- Carries a rotation sensor's magnet on the rear end of a stepper motor's shaft.
- Datum: rear face of the rear bearing's inner ring (Ø10.2 outside), measured rearward.
- The Ø6 shaft ends at 2.5 mm. The outer ring, which stands still, begins just outside the inner one.
- The motor's cap leaves a Ø16 hole round the shaft.
- Magnet: Ø6 × 2.5 mm, magnetised across its diameter, to sit against the shaft's end.
- Sensor chip: its face is at 5.8 mm and wants 0.5 to 1 mm of air to the magnet. The magnet's centre should lie within 0.03 mm of the shaft's axis.
- The part must not disturb the magnet's field.
- 1200 rpm, hardly any load, up to 60 °C.
- 120 a year.

Centring decides this part. Two bores, one for the shaft and one for the magnet, could be out of line, so a single bore is reamed right through and takes both. At Ø6.03, shaft and magnet could each sit 0.015 mm off, which would put the magnet up to 0.03 mm off the axis. That is all that is allowed, and it would hold only if both were exactly 6 mm. Stock magnets vary by about 0.05 mm either way: one of 6.05 mm wouldn't go in, and one of 5.95 mm could sit 0.015 + 0.04 = 0.055 mm off. The bore is therefore 6 H7 (6.000 to 6.012 mm), and the magnet is ordered at 5.98 to 6.00 mm over its plating. On a shaft of 5.992 to 6.000 mm, the magnet then lies within 0.010 + 0.016 = 0.026 mm of the axis. Retaining compound fixes them.

The sleeve is 5 mm long: 2.5 mm on the shaft and 2.5 mm round the magnet. Pushed up against the bearing's inner ring, it ends flush with the magnet and leaves 0.8 mm of air to the chip.

At Ø9 it touches only the turning ring and has 3.5 mm of room all round in the cap.

It is turned from aluminium, which isn't magnetic. Every edge has a 0.4 mm chamfer, so shaft and magnet start easily.

The part in FreeCAD (millimetres):

```python
"""Magnet sleeve. One reamed bore takes the shaft's end and the magnet, which keeps the two in line."""

import FreeCAD as App
import Part
from FreeCAD import Vector

BREAK = 0.4
FRONT_CAP = 9
STACK = 18
REAR_CAP = 11
MOTOR_L = FRONT_CAP + STACK + REAR_CAP
SHAFT_D, SHAFT_END = 6, 0.5 - MOTOR_L  # SHAFT_END and BEARING_Z are measured from the motor's front face, negative to the rear
BEARING_Z = (-6, -35)
MAGNET_T = 2.5
SLEEVE_D, SLEEVE_L, SLEEVE_PLAY = 9, BEARING_Z[1] - SHAFT_END + MAGNET_T, 0.006  # the bore is reamed to 6 H7, and drawn at the middle of its limits

sleeve = Part.makeCylinder(SLEEVE_D / 2, SLEEVE_L)
sleeve = sleeve.cut(Part.makeCylinder((SHAFT_D + SLEEVE_PLAY) / 2, SLEEVE_L + 2, Vector(0, 0, -1)))
sleeve = sleeve.makeChamfer(BREAK, [e for e in sleeve.Edges if isinstance(e.Curve, Part.Circle)])

result = sleeve
Part.show(result)
```
